- Fills the free end of a pocket tool's handle, between two side plates with inner faces 6.8 mm either side of the mid-plane (z 0).
- Datum: implement axle; x along the handle, y to its back.
- Each plate has a 2.7 mm screw hole at (8.2, 10.2).
- Below it: a lock plate, top at y 7.6, x 0 to 24.
- Three washers on the axle have tabs at x -2.1 to -0.1, up to y 9, which must not turn.
- A 3 mm lock spring on the line y 5.35 ends at x 36.5 and pushes with 12 N.
- The folded pliers' nose rests on the line (24.6, 13.2) to (39.5, 7.95). It is 2.4 mm thick at the tip, 2.8 mm at x 27.5.
- A stowed scissor lever, z -5.4 to -3.9, has a hump up to y 6.5 at x 38. It must not rise.
- Holds a 3 mm cord, pulled with 100 N.
- Rain, salt, oil; 200,000 a year.

Many small seats and modest loads suit one moulding, in nylon with 30 percent glass. The mould parts at the mid-plane and the sides have 0.6° of draft.

The block fills the 13.6 mm between the plates. Pockets from both sides leave a web of 2 to 3 mm, which keeps the walls even. A 2.1 mm hole runs through at (8.2, 10.2), for thread-forming screws from both sides. A notch 2.2 mm wide holds the washers' tabs.

A 3 mm arm follows the line of the nose, and a 3.6 mm slot in the block takes the tip. The slot's cheeks are undercuts for both mould halves, so the mould needs a slide there, which draws out toward the handle's back (+y) before the part is ejected. The arm's end turns down and carries a 1.8 mm pin, which centres the lock spring.

On one side a ledge reaches to z -5.5, with its underside at y 6.8 over the lever's hump. If the hump can't rise, the lever's other end can't tip out.

The cord's eye is 3 mm thick with an outer wall of at least 2.7 mm. Taken as a 6 mm beam, that wall sees about 40 MPa at 100 N.

CAD program (CadQuery, mm):

```python
"""Lanyard insert."""

import math

import cadquery as cq

INSIDE = 6.8  # half the room between the plates
SMALL_SCREW = (8.2, 10.2)
SLIDE_Y = 4.6
SLIDE_T = 1.5
SPRING_FROM = 20.5
SPRING_L = 16
SPRING_Y, SPRING_TO = SLIDE_Y + SLIDE_T / 2, SPRING_FROM + SPRING_L
INSERT = [(-2.2, 7.8, 0.3), (-2.2, 9.2, 0.3), (0, 9.2, 0.3), (0, 7.7, 0.3), (27.5, 7.7, 0.5), (27.5, 14.4, 0.5)]
INSERT_HEEL = [(14, 15, 5), (-2, 12.2, 3), (-7, 12, 1), (-7.9, 9.5, 1), (-7.9, 7.8)]
INSERT_LANYARD_HEEL = [(11, 15.4, 5), (2.2, 14.2, 1), (0.6, 10.6, 0.5), (-4, 10.1, 1), (-7.9, 9), (-7.9, 7.8)]
CORED = [[(11, 9.4, 0.8), (25.8, 9.4, 0.8), (22.8, 13, 0.8), (11, 13, 0.8)], [(2, 9.4, 0.6), (5.4, 9.4, 0.6), (5.4, 12, 0.6), (3, 11.6, 0.6)]]
NOSE_REST = [(24.6, 13.2), (39.5, 7.95)]  # the folded nose lies on this line
ARM = [(NOSE_REST[0][0], 7.7), (SPRING_TO, 7.1), (SPRING_TO, 3.9, 0.4), (NOSE_REST[1][0], 3.9, 1), *NOSE_REST[::-1]]
EYE = [(-7.8, 8.6), (-3, 9.4), (5, 9.4), (13, 15.6), (-1.7, 20.2, 2), (-4.5, 19.2, 1.5)]
EYE_HOLE = [(-4.1, 10.7, 0.3), (0.4, 11.6, 0.3), (1.7, 14.5, 0.3), (-2.4, 16.7, 0.3)]
LEDGE = [(27, 7.7), (35, 7.3, 1), (36.5, 6.8, 0.5), (NOSE_REST[1][0], 6.8, 0.3), NOSE_REST[1], (27, 12.3)]  # the stowed scissor lever lies under it
LEDGE_H = 5.5
WEB_T, NOSE_SLOT, PILOT_D, DRAFT, PIN_D, PIN_L = 3, 3.6, 2.1, 0.6, 1.8, 1.5


def outline(wp, corners):
    """A closed line through the corners, rounded where they have a radius."""
    points = [cq.Vector(c[0], c[1]) for c in corners]
    for i, corner in enumerate(corners):
        p = points[i]
        radius = corner[2] if len(corner) > 2 else 0
        back = (points[i - 1] - p).normalized()
        ahead = (points[(i + 1) % len(points)] - p).normalized()
        half = back.getAngle(ahead) / 2
        start = p + back * (radius / math.tan(half))
        wp = wp.lineTo(start.x, start.y) if i else wp.moveTo(start.x, start.y)
        if radius:
            middle = p + (back + ahead).normalized() * (radius / math.sin(half) - radius)
            end = p + ahead * (radius / math.tan(half))
            wp = wp.threePointArc((middle.x, middle.y), (end.x, end.y))
    return wp.close()


def nose_slot():
    """The room that the folded nose takes in an insert."""
    return (
        cq.Workplane("XY")
        .polyline([*NOSE_REST, (NOSE_REST[1][0], 40), (NOSE_REST[0][0] - 1, 40)])
        .close()
        .extrude(NOSE_SLOT / 2, both=True)
    )


lanyard = True

heel = INSERT_LANYARD_HEEL if lanyard else INSERT_HEEL
piece = outline(cq.Workplane("XY"), INSERT + heel).extrude(INSIDE, taper=DRAFT)

pockets = cq.Workplane("XY", origin=(0, 0, WEB_T / 2 - 0.5))
for pocket in CORED:
    pockets = outline(pockets, pocket)
piece = piece.cut(pockets.extrude(INSIDE, taper=-1)).cut(nose_slot())

web = outline(cq.Workplane("XY"), ARM).extrude(WEB_T / 2)
piece = piece.union(web)
if lanyard:
    eye = outline(outline(cq.Workplane("XY"), EYE), EYE_HOLE).extrude(WEB_T / 2)
    piece = piece.union(eye)
piece = piece.mirror("XY", union=True)

if lanyard:
    ledge = outline(cq.Workplane("XY"), LEDGE).extrude(LEDGE_H, taper=DRAFT).mirror("XY")
    piece = piece.union(ledge)

# pin for the lock spring
pin = cq.Workplane("YZ", origin=(SPRING_TO, SPRING_Y, 0)).circle(PIN_D / 2).extrude(-PIN_L)
piece = piece.union(pin)

pilot = cq.Workplane("XY").center(*SMALL_SCREW).circle(PILOT_D / 2).extrude(INSIDE, both=True)
result = piece.cut(pilot)
```
